A steel skirt slides over the nose of a truck's chassis from the front. Both are weldments, so we leave a nominal 3 mm between them on each side, and it will vary from truck to truck. The gap must be filled where the skirt is screwed on, or the screws would pull its walls in.

On each side there are two M8 screws, one 100 mm above the other, 48 mm ahead of the skirt's rear edge. The skirt's wall ends 30 mm below the lower screw and 35 mm above the upper one. The filler goes in from the rear before the screws do. It sees only their clamping, close to a dusty floor. 400 a year.

I make it a flat piece of 3 mm S235 sheet, cut by laser and zinc-plated. The same outline can be cut from thinner or thicker sheet, and the fitter picks the one that suits the gap.

One piece spans both screws, so there is only one to hold in place. It is 68 x 140 mm with 5 mm corners. It reaches 20 mm ahead of the screws and back to the skirt's rear edge, where the fitter can push it home. Above and below it also runs 20 mm past the screws, inside the skirt's wall.

The holes are 11 mm for M8. That lets the screws find their threads even when the piece sits a millimetre off.

The part in build123d (millimetres):

```python
"""Skirt shim. Fills the gap that the skirt slides on with; its sheet is picked to suit the two weldments.

Drawn flat where it sits on the truck: x runs rearward from abreast of the steering axis, y up from the floor.
"""

from build123d import *

POST_Y = (-20, 30)
SKIRT_GAP, SKIRT_SHIM_W = 3, 40  # to the chassis on each side
SKIRT_SIDE_SCREWS = ((-70, 125), (-70, 225))
CLEAR = {3: 3.4, 4: 4.5, 5: 5.5, 6: 6.6, 8: 9, 10: 11, 12: 13.5, 16: 17.5}


def outline(*points, plane=Plane.XY):
    """A sketch through (u, v) or (u, v, corner radius)."""
    with BuildSketch(plane) as sketch:
        Polygon(*[p[:2] for p in points], align=None)
        for u, v, radius in (p for p in points if len(p) > 2):
            fillet(sketch.vertices().sort_by_distance((u, v, 0))[0], radius)
    return sketch.sketch


def rectangle(u, v, radius=0, plane=Plane.XY):
    """A sketch between two limits each way."""
    return outline(*[(a, b, radius) if radius else (a, b) for a, b in ((u[0], v[0]), (u[1], v[0]), (u[1], v[1]), (u[0], v[1]))], plane=plane)


def along(axis, height, u, v):
    """A place on a line parallel to an axis; u and v are the two other coordinates, in the order x, y, z."""
    return {"x": Location((height, u, v), (0, 90, 0)), "y": Location((u, height, v), (-90, 0, 0)), "z": Location((u, v, height))}[axis]


def bosses(d, reach, points=((0, 0),), axis="z", mode=Mode.ADD):
    with Locations(*[along(axis, sum(reach) / 2, u, v) for u, v in points]):
        Cylinder(d / 2, abs(reach[1] - reach[0]), mode=mode)


def holes(d, reach, points=((0, 0),), axis="z"):
    bosses(d, reach, points, axis, Mode.SUBTRACT)


SKIRT_BACK = POST_Y[0] - 2

(y, low), (_, high) = SKIRT_SIDE_SCREWS
with BuildPart() as shim:
    extrude(rectangle((y - SKIRT_SHIM_W / 2, SKIRT_BACK), (low - SKIRT_SHIM_W / 2, high + SKIRT_SHIM_W / 2), 5), SKIRT_GAP)
    holes(CLEAR[10], (0, SKIRT_GAP), SKIRT_SIDE_SCREWS)

result = shim.part
```
